- Makes the suction of a robot vacuum: at least 1,000 Pa with the inlet closed, at 21,000 rpm.
- Datum: the motor's face; distances run forward, toward the inlet.
- Shaft: 2 mm, knurled, 9.5 long. Torque 5 mN m, 10 at most.
- The motor's mount reaches 2 mm forward. Two screw heads, 8.5 off the axis, reach 4.4.
- The front cover's inner face is at 15.4, with a 24 mm round inlet in its middle, which flares to 27 at this face.
- The scroll's nearest wall is about 23 mm from the axis.
- It turns counter-clockwise seen from the inlet, in air that has passed a fine filter.
- Quantity: 100,000 a year. It should run true as made.

Tip speed sets the pressure. At 42 mm across it is 46 m/s, and ½ × 1.2 × 46² gives about 1,270 Pa, which leaves a margin for leaks. The scroll's wall stays about 2 mm away.

The front is open: nine blades stand on a 1.6 mm plate and end 0.8 mm from the cover, which closes them. So the piece comes out of a plain two-part mould. The blades start just within the inlet's 24 mm, 11.3 mm from the axis, and curve back from the direction of turning. The plate clears the screw heads by 1 mm.

Acetal is stiff and grips a knurl well. As a thin ring, the rim would see 1,410 × 46² = 3 MPa from its own spin, which is little. The bore is 0.03 under the shaft and 6.5 long. A cone closes the hub's nose and turns the air outward. Injection moulding with a gate on the hub helps it run true.

CAD program (OpenSCAD, mm):

```openscad
/* Impeller. z runs rearward, from the inlet toward the motor, whose face lies at z = 17. */

$fn = 96;
eps = 0.01;

RIB = 1.6;
DRAFT = 0.6;  // ribs, bosses and inner walls
SHELL_DRAFT = 1.0;  // blades
SHAFT_PRESS = 0.03;
MOTOR_SHAFT = 2;
PORT_D = 24;
IMPELLER_D = 42;
BLADES = 9;
BLADE_Z = [2.4, 10];
IMPELLER_HUB = [5.5, 14];
MOTOR_FACE = 17;
FAN_SHAFT_L = 9.5;

z0 = BLADE_Z[0];
z1 = BLADE_Z[1];
nose = IMPELLER_HUB[0];
end = IMPELLER_HUB[1];
tip = IMPELLER_D / 2;
bore = MOTOR_SHAFT - SHAFT_PRESS;
blade_t = 1.5;  // at the disc
steps = 32;  // facets along each arc of a blade

function polar(radius, degrees, about = [0, 0]) =
    about + radius * [cos(degrees), sin(degrees)];

// The centre of the circle through three points.
function arc_centre(a, b, c) =
    let (u = b - a, v = c - a)
    a + [v.y * (u * u) - u.y * (v * v), u.x * (v * v) - v.x * (u * u)] / (2 * cross(u, v));

// curved back from the way it turns
root_point = polar(PORT_D / 2, 0);
mid_point = polar(PORT_D / 4 + tip / 2, 22);
tip_point = polar(tip - 0.9, 34);
centre = arc_centre(root_point, mid_point, tip_point);
arc_r = norm(root_point - centre);
a0 = atan2(root_point.y - centre.y, root_point.x - centre.x);
a1 = atan2(tip_point.y - centre.y, tip_point.x - centre.x);

// The round-ended outline of a blade at height z, r to each side of its centre line.
function vane(r, z) = [
    for (i = [0:steps]) let (p = polar(arc_r + r, a0 + (a1 - a0) * i / steps, centre)) [p.x, p.y, z],
    for (i = [1:steps - 1]) let (p = polar(r, a1 + 180 * i / steps, tip_point)) [p.x, p.y, z],
    for (i = [0:steps]) let (p = polar(arc_r - r, a1 + (a0 - a1) * i / steps, centre)) [p.x, p.y, z],
    for (i = [1:steps - 1]) let (p = polar(r, a0 + 180 + 180 * i / steps, root_point)) [p.x, p.y, z]
];

// A blade, narrowing from the disc toward z0 and sunk slightly into the disc.
module blade() {
    low = vane(blade_t / 2 - (z1 - z0) * tan(SHELL_DRAFT), z0);
    high = vane(blade_t / 2 + eps * tan(SHELL_DRAFT), z1 + eps);
    n = len(low);
    polyhedron(
        points = concat(low, high),
        faces = concat(
            [[for (i = [0:n - 1]) i]],
            [[for (i = [0:n - 1]) 2 * n - 1 - i]],
            [for (i = [0:n - 1]) let (j = (i + 1) % n) [i, i + n, j + n, j]]
        ),
        convexity = 4
    );
}

module rod(z0, z1, d) {
    translate([0, 0, z0])
        cylinder(h = z1 - z0, d = d);
}

// A round boss: d at its free end z1, wider toward z0.
module boss(z0, z1, d, draft = DRAFT) {
    translate([0, 0, z0])
        cylinder(h = z1 - z0, r1 = d / 2 + (z1 - z0) * tan(draft), r2 = d / 2);
}

// The chamfer at the mouth z of a bore that runs down.
module lead_in(z, d, size = 0.3) {
    translate([0, 0, z - size - 0.1])
        cylinder(h = size + 0.2, r1 = d / 2 - 0.1, r2 = d / 2 + size + 0.1);
}

difference() {
    union() {
        rod(z1, z1 + RIB, IMPELLER_D, $fn = 288);
        for (i = [0:BLADES - 1])
            rotate([0, 0, i * 360 / BLADES])
                blade();
        translate([0, 0, nose])
            cylinder(h = z1 - nose, r1 = 1.8, r2 = 3.4);
        boss(z1, end, 6);
    }
    rod(MOTOR_FACE - FAN_SHAFT_L, end + eps, bore);
    lead_in(end, bore);
}
```
